A steel post carries a long beam that overhangs to one side. Two of these pieces prop the seat plate under the beam against the post. Datum: the corner where the post's face meets the seat's underside, on the middle line.

- Seat: reaches 475 mm out from the post, 160 mm wide
- Post face: 160 mm wide, 231 mm high; inside it, 8 mm webs stand centred 68 mm either side of the middle
- Bolt heads, 13 mm across, hang under the seat 38 mm either side of the middle, at 45, 240 and 435 mm out; a key must reach them
- Load: 1,300 N m at the post, shared by the two; further out the beam takes over
- Hands touch the edges during cleaning
- 400 a year

Each piece takes 650 N m at the post and little at its outer end, so it tapers from 144 mm deep to 28 mm. At the root an 8 mm plate has a section modulus of 8 x 144² / 6 = 27,600 mm³, which gives 24 MPa even without the beam's help. S235 carries that easily and welds well. Full depth all along would add about 1.7 kg a piece.

The plate stands in line with the web inside the post, so the force goes on into the web instead of bending the post's face. That also leaves about 19 mm beside the bolt heads for a key.

It is 465 mm long and stops 10 mm short of the seat's end, which leaves room to weld round the tip. The outline is straight-sided and laser-cut, and brushing breaks its edges by 0.3 mm. It is painted after welding.

CAD program (CadQuery, mm):

```python
"""Gusset, from the corner of post and seat, but on the plate's own middle plane, which stands 68 either side of the brief's datum; it reaches out along -x, and z is up."""

import cadquery as cq

EDGE_BREAK = 0.3  # on the cut edges that a hand meets, where the piece is too large to tumble
WEB_T = 8
GUSSET_L, GUSSET_ROOT, GUSSET_TIP = 465, 144, 28

result = (
    cq.Workplane("XZ")
    .polyline([(0, 0), (-GUSSET_L, 0), (-GUSSET_L, -GUSSET_TIP), (0, -GUSSET_ROOT)])
    .close()
    .extrude(WEB_T / 2, both=True)
    .faces("<Y or >Y")
    .edges()
    .chamfer(EDGE_BREAK)
)
```
